Fixes a fibre cable in the housing of an optical plug, so that a 90 N pull never reaches the optics.

- Datum: x towards the cable from this part's inner end, on the cable's axis, in mm.
- The housing has a U-shaped cradle 3.8 wide, open at the top, from x 0 to 3.4. Across it runs a slot from x 0.9 to 2.3, 5.8 wide, its floor 2.8 below the axis. The lid's joint is 1.95 above the axis. A conductive rubber gasket in the lid crosses the slot at x 1.6; its underside, when free, is 1.8 above the axis.
- Eight bare fibres, 0.25 each, pass through and are potted inside it.
- Cable: jacket 3.0 outside with a wall of about 0.25, aramid yarn beneath.
- A soft metal ring, 3.1 inside and lying from x 8 to 17, is crimped over yarn and jacket.
- It must not turn, and it helps to close the housing's electrical shield.
- 0 to 85 °C; 200,000 a year.

The shape is small, needs a flange and a fine bore, and has to conduct, which suits a zinc die casting with nickel plating. The die parts along the axis and a tapered pin forms the bore.

A flange 5.6 mm wide and 1.2 mm thick drops into the slot. Its flat sides stop it turning, and its top ends 1.9 mm above the axis, just under the lid, where it squeezes the gasket by 0.1 mm and so closes the shield. The 3.7 mm shank lies in the cradle.

The tail is 3.1 mm across with two grooves, 0.8 mm wide and 0.15 mm deep, into which the ring presses the yarn. At the grooves 4.7 mm² of metal is left, so 90 N gives 19 MPa. Beyond it a 2.5 mm spigot carries the jacket from inside, and a 0.1 mm barb keeps the jacket from slipping off.

The bore starts as a 2.5 mm funnel, which gathers the fibres, and narrows to 1.2 mm at the cable end.

The model, in CadQuery:

```python
"""Anchor."""

import cadquery as cq

EDGE_R = 0.3
SHANK_D = 3.7
SHANK_L = 8.0
TAIL_D = 3.1
TAIL_L = 4.5
SPIGOT_D, SPIGOT_L, SPIGOT_BARB = 2.5, 4.5, 0.1  # it carries the jacket from inside
ANCHOR_L = SHANK_L + TAIL_L + SPIGOT_L
FUNNEL_D = 2.5
THROAT_D = 1.2
FLANGE_X, FLANGE_L, FLANGE_SIDE, FLANGE_TOP = 1.0, 1.2, 5.6, 1.9
GROOVE_XS, GROOVE_W, BITE = (9.2, 10.9), 0.8, 0.15


def along_x(x, z=0):
    return cq.Workplane("YZ", origin=(x, 0, z))


def anchor_bore():
    """The half section of the funnel that gathers the fibres."""
    return [(0, 0), (0, FUNNEL_D / 2), (SHANK_L, THROAT_D / 2 + 0.1), (ANCHOR_L, THROAT_D / 2), (ANCHOR_L, 0)]


step, tail, spigot = SHANK_L + TAIL_L, TAIL_D / 2, SPIGOT_D / 2
anchor = (
    cq.Workplane("XY")
    .polyline([(0, 0), (ANCHOR_L, 0), (ANCHOR_L, spigot), (ANCHOR_L - 1, spigot + SPIGOT_BARB), (ANCHOR_L - 1, spigot),
               (step, spigot), (step - 0.4, tail), (SHANK_L, tail), (SHANK_L, SHANK_D / 2), (0, SHANK_D / 2)])
    .close()
    .revolve(360, (0, 0, 0), (1, 0, 0))
)
for x in GROOVE_XS:  # the yarn is crimped into these grooves
    anchor = anchor.cut(along_x(x).circle(tail + 1).circle(tail - BITE).extrude(GROOVE_W))

flange_h = FLANGE_SIDE / 2 + FLANGE_TOP
flange = (
    along_x(FLANGE_X, FLANGE_TOP - flange_h / 2)
    .rect(FLANGE_SIDE, flange_h)
    .extrude(FLANGE_L)
    .edges("|X")
    .fillet(EDGE_R)
)
bore = cq.Workplane("XY").polyline(anchor_bore()).close().revolve(360, (0, 0, 0), (1, 0, 0))

result = anchor.union(flange).cut(bore)
```
